- Clamps a thin steel cover strip from below, at the end of a linear unit. A light aluminium bar, 6 mm high at its ends, 4.85 mm high over the strip and 8 mm long in the strip's direction, presses from above.
- Strip: 0.15 mm thick, with round holes.
- Two M3 countersunk screws, 8 mm apart across the strip, come down through bar and strip. They reach 3 mm below the strip and can't be held from below.
- Room under the strip: 3.5 mm deep, with a wall 9 mm from the middle of the screw pair on one side. A turning ball screw lies below, so nothing may hang down or fall.
- The strip is thin and must not be cut by an edge.
- 2,000 a year.

The screws can't be held from below, and loose nuts could fall onto the ball screw, so the plate itself is the nut. It is laser cut from 3 mm DC01 sheet and tapped M3 in two places, 8 mm apart.

At 3 mm the thread has six turns, enough for a clamp on thin strip, and the screw tips end level with the underside. The plate leaves 0.5 mm below it in the 3.5 mm room.

It is 8 mm long, the same as the bar above, so both grip the same band of strip. At 16 mm wide it has 2.5 mm of metal outside each thread and stays 1 mm from the wall.

The corners are rounded to 1 mm. Tumbling takes off the laser's burr, which would otherwise nick the strip, and blackening gives light protection from rust.

The part in build123d (millimetres):

```python
"""Screw strip plate."""

import itertools
from build123d import *

UP = (0, 0, 1)
BELOW = (Align.CENTER, Align.CENTER, Align.MAX)


def both(*values):
    return [side * value for value in values for side in (-1, 1)]


def grid(*axes):
    return list(itertools.product(*[axis if isinstance(axis, (list, tuple)) else [axis] for axis in axes]))


def row(count, pitch):
    return [(k - (count - 1) / 2) * pitch for k in range(count)]


CLEARANCE = {2: 2.4, 2.5: 2.9, 3: 3.4, 4: 4.5, 5: 5.5, 6: 6.6}  # ISO 273 medium holes
COUNTERBORE = {3: 6, 4: 7.5, 5: 9.5, 6: 10.5}  # for ISO 4762 heads
WIDE_COUNTERBORE = 7.5  # for the M3 heads that show on the screw unit


class Belt:
    """Size 60 unit with a toothed belt."""

    at, turn = (84, -232, 0), -5
    carriage = 42
    # body
    width, height, length = 60, 60, 366
    corners = (1, 2)  # lower and upper radius
    slots = [(11, 6, 1.8, 5)]  # height, mouth, lip, and the thread of its square nuts
    opening = 20
    recess = (11.5, 20.5, 1)  # from, to and depth of the channel beside the opening
    room = [(19, 19, 1), (19, 47), (21, 47), (21, 57.2, 1), (opening / 2, 57.2)]  # half the inside
    chambers = [(24.5, 28.5, 7, 18), (25.5, 52, 5, 10), (0, 5.9, 28, 6.8), (19.5, 6, 6, 7)]  # y, z, width, height; the belt returns in the middle one
    ports = grid(both(22.5), 42) + grid(both(19), 14.5)
    port_screw, port_depth = (4, 16), 14
    body_dowels, body_dowel = grid(both(10), 14), (4, 12)
    strip_w = 31
    # guide, size 15
    seat, rail_l = 18, 360
    rail = (15, 15, 11)  # width, height, waist
    rail_hole, rail_screw = (4.5, 7.5, 5.3), (4, 16)
    rail_xs = row(6, 60)
    bar, bar_nose, bar_top = (10, 4), (4, 0), 16  # width and height of the threaded bar, and of its part in the slot's mouth
    block = dict(height=24, gap=4.3, width=34, body=34, flange=7, length=61.4, steel=39.4)
    block_x, block_holes, block_screw = 36, (26, 26), (4, 8)
    # carriage core
    foot_z = seat + block["height"]
    core_l, foot_w, foot_top = 114, 36.4, 48
    datum_h = 2  # both guide blocks are pushed against this edge while their screws are tightened
    tower_l, neck_w = 50, 17
    wing_w, wing_z, mount_z = 50, 60.8, 66.5
    crest_w, crest_z, pad_t, peg_y = 32.4, 65.5, 1.5, 12.5
    mounts, mount_screw, mount_seat = grid(both(5, 21), both(20)), (3, 8), 69.3
    top_dowels, top_dowel = [(-12, -20), (12, 20)], (3, 8)
    # carriage top and covers
    top_l, top_z, skirt_z = 174, 77, 62.5
    top_corner, tongue, tongue_r = 1, 8, 1.5  # the tongue laps over each end cover, between the slots
    top_slot_y, top_slot = 20, (6.2, 1.5, 9.8, 4.6)  # mouth, lip, chamber, depth
    groove_z, groove = 69.5, (3, 2.2)
    passage_w, passage_z = 32.4, 71
    ramp = (10, 82)  # the strip bends down over the slide pad's crown, and meets the magnets under the deflectors
    deflector, deflector_t = (25, 85), 6
    deflector_xs, deflector_y, deflector_screw = (30, 59), 12.5, (2, 10)
    cover_l, cover_nose, cover_chin = 22, (4, 2), 1.2
    cover_slot_z = 73.5
    cover_recess = (28.4, 74)  # width and floor between the ledges under the tongue
    cover_holes, cover_screw, cover_grip = grid(both(20), groove_z), (3, 12), 6
    cover_pockets = [(7.6, 13.2, 64.8, 74.8, 73.6, 19.8), (26.5, 3, 66.5, 74.8, 73.6, 19.8)]  # y, width, floor, roof at the mouth and at the end, depth
    cover_wall = 2.2
    wiper_y, wiper_w, wiper_short = 27.5, 2, 4
    wiper_squeeze = 0.5  # the felt is so much higher than its room
    nipple_xs, nipple_thread, nipple_hexagon, nipple_pad = (11,), 4, 5.5, (8.5, 2.5)  # the pad takes a nut driver
    inlet_y, grease_d, grease_z, grease_depth, grease_plug = -19.5, 2.05, 63.3, 26.5, (2.5, 3)
    # end housings
    end_l, end_h = 72, 66
    axis_z = 30.5
    notches = (10,)  # their length, for each slot; the square nuts go in there
    buffer, buffer_places = (12.5, 20, 4, 10), grid(both(9.5), 40.5)  # diameter, length, thread, stud
    motor_thread, motor_depth = 5, 9
    pull_holes, pull_screw, pull_sink, pull_bore = grid(both(12.5), 59.5), (3, 20), 5, COUNTERBORE[3]
    clamp_x, clamp_ys, clamp_floor = 27, both(8), 3
    grip_l, take_up = 10, 3  # the length of strip that is clamped, and the travel left in its clamp
    plate, plate_holes, clamp_screw = (strip_w, 2), clamp_ys, (2.5, 5)  # it lies on the strip
    hub_d, hub_circle, hub_screw, hub_pilot = 42, 24, (6, 14), 12
    travel, reserve = 65, 5  # each way from the middle to the buffers, and what a working stroke leaves of it
    thrust, torque, payload = 800, 22, 25  # N, N m, kg; at full thrust two buffers give about 4 of their 8 mm, and a metal stop follows them


class Screw:
    """Size 120 x 80 unit with a ball screw."""

    at, turn = (0, 0, 0), 0
    carriage = 24
    # body
    width, height, length = 120, 80, 536
    corners = (1.5, 3)
    slots = [(15.5, 7, 2.5, 6), (59.5, 5, 2, 4)]
    opening = 52
    recess = (27.5, 43, 1.5)
    room = [(38, 12, 2), (42, 22, 3), (42, 72, 2), (30, 76.3, 3), (opening / 2, 76.3)]
    chambers = [(51, 38.5, 12, 27), (24.5, 6, 29, 6)]
    ports = grid(both(51), 71) + grid(both(46), 15)
    port_screw, port_depth = (6, 55), 18
    body_dowels, body_dowel = grid(both(45), 6), (5, 16)
    strip_w = 64
    # guide, size 25
    seat, rail_l = 10.5, 530
    rail = (23, 22, 16.6)
    rail_hole, rail_screw = (7, 11, 9), (6, 20)
    rail_xs = row(9, 60)
    bar, bar_nose, bar_top = (15, 6), (9, 1.8), 8.2
    block = dict(height=36, gap=5.5, width=70, body=47, flange=14, length=84, steel=58)
    block_x, block_holes, block_screw = 109.5, (45, 57), (6, 25)  # screwed from below through its M8 threads
    # carriage core
    foot_z = seat + block["height"]
    core_l, foot_w, foot_top = 304, 80, 73
    datum_h = 4  # the nut's seat is bored true to this edge and to the blocks' seats
    tower_l, neck_w = 116, 50
    wing_w, wing_z, mount_z = 104, 81, 90
    crest_w, crest_z, pad_t, peg_y = 66, 92, 2, 20
    mounts, mount_screw, mount_seat = grid((-50, -10, 30), -45) + grid((-30, 10, 50), 45), (5, 10), 92.8
    top_dowels, top_dowel = [(-30, -45), (30, 45)], (4, 12)
    # carriage top and covers
    top_l, top_z, skirt_z = 260, 105, 82.5
    top_corner, tongue, tongue_r = 2, 9, 3
    top_slot_y, top_slot = 45, (10, 2.5, 16, 7)
    groove_z, groove = 94, (4, 3.5)
    passage_w, passage_z = 67, 100
    ramp = (46, 125)
    deflector, deflector_t = (63, 128), 10
    deflector_xs, deflector_y, deflector_screw = (71, 100), 20, (3, 8)
    cover_l, cover_nose, cover_chin = 35, (11, 3.5), 1.5
    cover_slot_z = 99
    cover_recess = (72, 100)
    cover_channel = 2  # each slot runs on down the nose, so deep
    cover_holes, cover_screw, cover_grip = grid(both(37.5), groove_z), (4, 16), 8
    cover_pockets = [
        (8, 13.5, 86, 102, 99.4, 32), (24, 13.5, 86, 102, 99.4, 32), (32, 8, 98.5, 102.4, 101, 30),
        (50.5, 13, 88.3, 96, 95.6, 30), (55, 4, 92, 102, 99.4, 32), (39, 10, 84.8, 88.4, 88.1, 30),
    ]
    cover_wall = 3
    wiper_y, wiper_w, wiper_short = 57, 3, 4
    wiper_squeeze = 0.8
    nipple_xs, nipple_thread, nipple_hexagon, nipple_pad = (41.5, 52), 6, 7, (11, 3.5)  # the first feeds the nut, the second both guide blocks
    inlet_y, grease_d, grease_z, grease_depth, grease_plug = -38, 4.2, 85, 44, (5, 5)
    # bearing blocks
    end_l, end_h = 52, 96
    axis_z = 63
    notches = (11, 8)
    buffer, buffer_places = (25, 20, 6, 18), grid(both(26), 50)
    motor_thread, motor_depth = 6, 12
    pull_holes, pull_screw, pull_sink, pull_bore = grid(both(36), 82), (3, 45), 5, WIDE_COUNTERBORE
    clamp_x, clamp_ys, clamp_floor = 0.5, both(13, 21), 3.5
    grip_l, take_up = 8, 2
    plate, plate_ys, plate_holes, clamp_screw = (16, 3), both(17), both(4), (3, 8)  # tapped; one lies under the strip on each side of the screw
    hub_d, hub_circle, hub_screw, hub_pilot = 48, 32, (5, 12), 16
    travel, reserve = 90, 10
    thrust, torque, payload = 3900, 7.5, 100  # at full thrust two buffers give about 4.5 of the 13 mm that are left beside the cover


def places(way, points):
    """A location at each point, with z along way."""
    return [Plane(origin=point, z_dir=way).location for point in points]


def on(way, points):
    """The points of a face that looks along way."""
    return Locations(*places(way, points))


def hole(d, depth):
    Cylinder(d / 2, depth, align=BELOW, mode=Mode.SUBTRACT)


u = Screw

(wide, thick), size = u.plate, u.clamp_screw[0]
with BuildPart() as plate:
    with BuildSketch():
        RectangleRounded(u.grip_l, wide, 1)
    extrude(amount=thick)
    with on(UP, grid(0, u.plate_holes, thick)):
        hole(CLEARANCE[size] if u is Belt else size, thick)

result = plate.part
```
